A small DC motor's can is only 0.8 mm thick and needs more steel round its two magnets, to help carry the 0.083 mWb that returns on each side between their opposite poles. Measured from the can's front face, the outside is 27.7 mm across behind a 1.8 mm corner radius, the magnets lie from 4.4 to 32.4 mm, and air vents that must stay open begin at 34.3 mm. The added steel goes on from the front once the magnets are in, must stay put under vibration without curing or heat, and has to keep within 15 mm of the axis; 100,000 are needed a year, for dry and dusty use.

The can's wall alone would see 0.083 mWb over 0.8 × 28 mm, or 3.7 T. Another 0.6 mm brings that to about 2.1 T, which is still saturated but workable.

An open ring holds itself on. It is sheared from galvanised strip and rolled 10° tighter than it sits, which strains it to 0.3 / 14.1 × 10 / 356 × 205,000 = 122 MPa, below what mild steel bears. Its fitted bore, drawn at 27.66 mm, grips the 27.7 mm can and leaves a 1 mm gap between the ends. That gap belongs at the middle of a pole, where no flux crosses it. It is only 4° wide, so off the can the ends lap by 6°, or 1.4 mm, and the ring must be spread as it goes on.

At 28.5 mm long, and set 3.5 mm behind the face, it clears the corner radius and ends 2.3 mm before the vents. The outside radius is 14.43 mm. Galvanised strip needs no plating afterwards; only the sheared edges are bare.

CAD program (build123d, mm):

```python
"""Flux ring, as it sits on the can; z = 0 is its front end, 3.5 behind the can's front face."""

import math
from build123d import *

CAN_D = 27.7
RING_L = 28.5
RING_T = 0.6
RING_GAP = 1
RING_GRIP = 0.04


def sector(inner, outer, start, end):
    """Part of a ring, between two angles."""
    with BuildSketch() as sketch:
        with BuildLine():
            near = CenterArc((0, 0), inner, start, end - start)
            far = CenterArc((0, 0), outer, start, end - start)
            Line(near @ 0, far @ 0)
            Line(near @ 1, far @ 1)
        make_face()
    return sketch.sketch


bore = (CAN_D - RING_GRIP) / 2
gap = math.degrees(RING_GAP / bore)
with BuildPart() as sleeve:
    with BuildSketch():
        add(sector(bore, bore + RING_T, gap / 2, 360 - gap / 2))
    extrude(amount=RING_L)

result = sleeve.part
```
